- First gear of an actuator, on the shaft of its 24 V motor.
- Shaft seat: 3.02 mm across with a flat 1.2 mm from the axis, 5.8 long, ending at a 4 mm shoulder. The pinion must neither slip nor come off.
- Mate: 29 teeth, module 0.6, profile shift -0.4, at 12.0 mm centres; 5 mm wide, from 0.7 to 5.7 mm off the shoulder.
- Ratio 29:11.
- The motor is fitted with its pinion on, through a 13 mm bore.
- 0.12 N m at full load and 0.39 stalled; 5500 rpm; reverses at each stroke; greased.
- Yearly need: 20,000.

Eleven teeth at module 0.6 leave little metal round a 3 mm bore, so the profile and the material have to make up for it. A shift of +0.4 prevents undercut and raises the root, which leaves about 1.2 mm of wall. Without it there would be 1.0.

At stall the teeth carry 390/3.3 = 118 N. Over 5 mm at module 0.6 that is 39 MPa before tooth form, and roughly three times that at the root. 42CrMo4 bar bought at 30 HRC bears it and can still be cut, so no hardening follows to distort the bore or teeth.

The blank is turned, the flatted bore broached and the teeth hobbed. The flat takes the torque, so the press fit only has to keep the pinion in place. It is 5.8 mm wide and covers the mate's full face. A small countersink at the shoulder end leads it onto the shaft.

The model, in CadQuery:

```python
"""Motor pinion. Z = 0 is its free end; the shaft's shoulder lies at Z = 5.8."""

import math
import cadquery as cq

STAGE_1 = (0.6, 11, 29, 0.4)
BACKLASH = 0.1
PINION_WIDTH = 5.8


def polar(origin, radius, angle):
    return origin[0] + radius * math.cos(math.radians(angle)), origin[1] + radius * math.sin(math.radians(angle))


PINION_SEAT = 3
PINION_FLAT = 1.2
PINION_SINK = 3.4


def flatted(diameter, flat):
    """A shaft's section with a flat at that distance from the axis."""
    half = math.sqrt((diameter / 2) ** 2 - flat**2)
    return cq.Workplane("XY").moveTo(-half, flat).threePointArc((0, -diameter / 2), (half, flat)).close()


def teeth(stage, wheel):
    """Outline of a stage's pinion or wheel, with a tooth on +X; each flank is two arcs on the 20 degree involute, and under the base circle the root is fully round."""
    module, count, shift = stage[0], stage[1 + wheel], -stage[3] if wheel else stage[3]
    pressure, pitch = math.radians(20), module * count / 2
    base, root, tip = pitch * math.cos(pressure), pitch - (1.25 - shift) * module, pitch + (1 + shift) * module
    at_base = (module * (math.pi / 2 + 2 * shift * math.tan(pressure)) - BACKLASH / 2) / (2 * pitch) + math.tan(pressure) - pressure

    def half_angle(radius):
        roll = math.acos(min(base / radius, 1))
        return math.degrees(at_base - math.tan(roll) + roll)

    foot = max(base, root)
    radii = [foot + (tip - foot) * (k / 4) ** 1.5 for k in range(5)]
    outline = cq.Workplane("XY").moveTo(*polar((0, 0), foot, -half_angle(foot)))
    for k in range(count):
        middle, step = 360 * k / count, 360 / count
        rising = [polar((0, 0), r, middle - half_angle(r)) for r in radii]
        falling = [polar((0, 0), r, middle + half_angle(r)) for r in reversed(radii)]
        outline = (
            outline.threePointArc(rising[1], rising[2])
            .threePointArc(rising[3], rising[4])
            .lineTo(*falling[0])
            .threePointArc(falling[1], falling[2])
            .threePointArc(falling[3], falling[4])
            .threePointArc(polar((0, 0), root - 0.08 * module, middle + step / 2), polar((0, 0), foot, middle + step - half_angle(foot)))
        )
    return outline.close()


sink = (
    cq.Workplane("XZ")
    .polyline([(0, PINION_WIDTH - PINION_SINK / 2), (PINION_SINK / 2, PINION_WIDTH), (0, PINION_WIDTH)])
    .close()
    .revolve(360, (0, 0), (0, 1))
)

pinion = (
    teeth(STAGE_1, False)
    .extrude(PINION_WIDTH)
    .cut(flatted(PINION_SEAT, PINION_FLAT).extrude(PINION_WIDTH))
    .cut(sink)
)

result = pinion
```
